- One of two upright posts at the nose of an indoor robot chassis. It carries the deck's frame above the base plate.
- Datum: the foot, which is welded to the base plate. A 6 mm cap, 30 x 30 mm, is welded on the upper end; the cap's top must be 216 mm above the foot.
- Front face: a sheet bracket with tabs 29 mm wide is screwed on with two M4 screws, on the face's middle line, 116 and 131 mm up. The tabs must lie flat.
- An adhesive antenna, 24 mm wide and 44 mm high, sits on the same face, centred 165 mm up.
- A 2 mm plate is welded to the front face, up to 70 mm.
- Load: at worst the whole 80 kg payload over one post at 2 g, 1570 N downward.
- 400 a year.

Cap and foot leave a length of 210 mm. I saw it from 30 x 30 mm square steel tube, which welds directly to plate and cap and matches the cap's outline.

With a 2 mm wall the section is about 217 mm². The front wall loses 12 mm² at each screw hole, so 1570 N gives about 8 MPa. Strength doesn't decide the size; the front face does. Its corner radius of 3 mm leaves a flat 24 mm wide, just enough for the antenna.

The bracket's screws need threads that can be set from outside, so the post takes M4 blind rivet nuts. Their 6 mm holes are drilled through the front wall only, and countersunk to 7 mm. The nuts' small heads then sit flush, and the tabs lie flat on the tube.

CAD program (CadQuery, mm):

```python
"""Nose post."""

import cadquery as cq

PLATE = 3
THICK = 6
RIVET_NUT_D = 6
RIVET_NUT_HEAD = 7
BASE_Z = 130
BASE_TOP = BASE_Z + PLATE
POST, POST_WALL, POST_R = 30, 2, 3
RAIL_Z = 349
POST_L = RAIL_Z - THICK - BASE_TOP
SEAT_SCREW_ZS = (249, 264)


def tube(size, wall, radius, length):
    """Square tube along z, about its middle."""
    inner = size - 2 * wall
    bore = cq.Workplane("XY").box(inner, inner, length).edges("|Z").fillet(radius - wall)
    return cq.Workplane("XY").box(size, size, length).edges("|Z").fillet(radius).cut(bore)


def make_side_post():
    return tube(POST, POST_WALL, POST_R, POST_L)


result = (
    make_side_post()
    .copyWorkplane(cq.Workplane("XZ", origin=(0, -POST / 2, 0)))
    .pushPoints([(0, z - BASE_TOP - POST_L / 2) for z in SEAT_SCREW_ZS])
    .cskHole(RIVET_NUT_D, RIVET_NUT_HEAD, 90, depth=POST_WALL)
)
```
